Closes the front of a 12 mm air cylinder where the piston rod comes out, and stops the piston at the end of its outward stroke. Depths are from the body's front face.

- Bore: 13 mm to a depth of 6.6 mm, then 12.3 mm.
- A flat ring, held by a circlip, bears on the cover's front at depth 4.
- Rod: 6 mm; its outer end floats, so it must be guided here.
- Rod seal: U-cup 9 x 6 x 2 mm, to be pushed in from the front without folding.
- Static seal to the bore: O-ring 10.5 x 1 mm.
- The rubber ring ahead of the piston must meet the cover at depth 17.6; this sets the stroke. Peak force 265 N.
- An air hole opens into the bore from depth 19.25 and must stay clear.
- Air to 7 bar, proof 12 bar; -20 to 70 °C; 10,000 a year.

The piston's stopping place fixes the length: from depth 4 to 17.6 is 13.6 mm, and the air hole stays 1.65 mm clear. Every surface is round about one axis, so I turn the cover from 6061-T6 bar and anodise it.

A 12.9 x 2.5 mm flange sits in the 13 mm mouth, 0.1 mm clear of its step. Behind it a 12.24 mm spigot carries the O-ring in a groove with a 10.7 mm floor. That leaves 0.8 mm for a 1 mm cord, a squeeze of 20%.

The rod seal's seat is open at the front, 9 mm wide and 2.2 mm deep, so the U-cup goes straight in and the flat ring shuts it. The seat ends 1.3 mm before the O-ring groove begins, so the two never thin the same section. The rod hole is 6.1 mm, which guides the rod and lets it slide. A chamfer at the inner end eases it in.

CAD program (OpenSCAD, mm):

```openscad
// Front cover 12. Guides the rod; its seal goes straight into an open seat, which the flat ring shuts.
//
// The cover's front lies on z = 0, which is depth 4 in the body, and z runs inward.

$fn = 96;

rod_d = 6;
// Body
mouth_d = 13;  // seat of cover flange and circlip
cover_bore = 12.3;  // each end of a bore is opened out past its port, so that no seal is squeezed over a drilling
// Cylinder
o_groove = [10.7, 1.4];  // floor and width, for a squeeze of 20%
cover_land = 1;  // each side of a cover's O-ring
front_flange = 2.5;
front_cover_l = 13.6;
rod_seal = [9, 2];  // outside and height

LEAD_IN = 0.3;  // chamfer where a part is pushed in
ROD_PLAY = 0.1;
COVER_PLAY = 0.06;
SEAL_ROOM = 0.2;

guide_d = rod_d + ROD_PLAY;
eps = 0.01;

// Cuts a square groove round the axis.
module groove(inner_d, outer_d, start, width) {
    translate([0, 0, start])
        rotate_extrude()
            translate([inner_d / 2, 0])
                square([(outer_d - inner_d) / 2, width]);
}

// Flange, spigot and O-ring groove, still without the rod's hole
module cover_blank(flange, length) {
    flange_d = mouth_d - ROD_PLAY;
    spigot_d = cover_bore - COVER_PLAY;
    difference() {
        rotate_extrude()
            polygon([
                [0, 0],
                [flange_d / 2, 0],
                [flange_d / 2, flange],
                [spigot_d / 2, flange],
                [spigot_d / 2, length - LEAD_IN],
                [spigot_d / 2 - LEAD_IN, length],
                [0, length]
            ]);
        groove(o_groove[0], cover_bore, flange + cover_land, o_groove[1]);
    }
}

// A hole up from z = 0 with a chamfered mouth and a flat end.
module seat(d, depth, mouth) {
    translate([0, 0, -eps]) {
        cylinder(d = d, h = depth + eps);
        cylinder(r1 = d / 2 + mouth + eps, r2 = d / 2, h = mouth + eps);
    }
}

difference() {
    cover_blank(front_flange, front_cover_l);

    translate([0, 0, -eps])
        cylinder(d = guide_d, h = front_cover_l + 2 * eps);
    translate([0, 0, front_cover_l - LEAD_IN])
        cylinder(r1 = guide_d / 2, r2 = guide_d / 2 + LEAD_IN + eps, h = LEAD_IN + eps);

    seat(rod_seal[0], rod_seal[1] + SEAL_ROOM, LEAD_IN);
}
```
